Ten magnets in each of two rows are glued to a steel core, 38 mm long, that is stacked from this sheet and pressed on a shaft seat with a straight knurl, 22.06 mm across its crests. The magnets have flat backs 12 mm wide, are 3.6 mm thick in the middle, and must end on a 47 mm circle about the axis. To cut cogging, the rear row is turned by 3° against the front one, and the sheets must line up on straight pins while they are stacked. The core turns at up to 5000 rpm, and its flux is nearly steady. With 76 sheets to a motor, the yearly need is 3.8 million.

A steady flux causes little loss, so thicker and cheaper sheet will do: 0.5 mm M400-50A with bonding varnish. The outline is ten flats at 19.9 mm from the axis, which puts the faces of 3.6 mm magnets on the 47 mm circle. Ribs 0.8 mm high between the flats locate each magnet with 0.05 mm of play per side, and take its sideways push if the glue is weak.

The 3° turn between rows could mean two sheets and two dies. Instead the two 3 mm stacking holes, on a 31 mm circle, lie 1.5° off a pole. Sheets of the second half are stacked face down on the same straight pins, and their flats come out 3° round.

The bore is 22 mm, for a press of 0.06 mm. Bore, holes and flats are cut in one stroke of a compound die, so the magnets run true to the shaft.

CAD program (OpenSCAD, mm):

```openscad
// Rotor lamination.

$fn = 96;

ROTOR_SHEET = 0.5;
TEETH = 12;
SHEET_R = 0.25;
CORE_BORE = 22;
POLES = 10;
MAGNET_SEAT = 19.9;
MAGNET_W = 12;
MAGNET_PLAY = 0.05;
MAGNET_ROWS = 2;
MAGNET_RIB = 0.8;
RIB_LEAD = 0.1;
STAGGER = 360 / lcm(TEETH, POLES) / MAGNET_ROWS;  // half a period of the cogging
// holes for the stacking pins, half the stagger off a pole: the second row is stacked face down
STACKING_CIRCLE = 31;
STACKING_D = 3;
eps = 0.01;

function gcd(a, b) = b == 0 ? a : gcd(b, a % b);
function lcm(a, b) = a * b / gcd(a, b);

function turned(point, degrees) = [
    point[0] * cos(degrees) - point[1] * sin(degrees),
    point[0] * sin(degrees) + point[1] * cos(degrees)
];

// Rounds the outer and the inner corners of an outline.
module rounded(r) {
    offset(r = -r) offset(delta = r)
        offset(r = r) offset(delta = -r)
            children();
}

module rotor_outline() {
    y = MAGNET_W / 2 + MAGNET_PLAY;
    sector = [
        [MAGNET_SEAT + MAGNET_RIB, -y - RIB_LEAD],
        [MAGNET_SEAT, -y],
        [MAGNET_SEAT, y],
        [MAGNET_SEAT + MAGNET_RIB, y + RIB_LEAD]
    ];
    rounded(SHEET_R)
        polygon([for (k = [0 : POLES - 1]) for (c = sector) turned(c, 360 * k / POLES)]);
}

module lamination() {
    difference() {
        linear_extrude(ROTOR_SHEET) rotor_outline();
        translate([0, 0, -eps])
            cylinder(d = CORE_BORE, h = ROTOR_SHEET + 2 * eps);
        for (a = [STAGGER / 2, 180 + STAGGER / 2])
            rotate([0, 0, a])
                translate([STACKING_CIRCLE / 2, 0, -eps])
                    cylinder(d = STACKING_D, h = ROTOR_SHEET + 2 * eps);
    }
}

lamination();
```
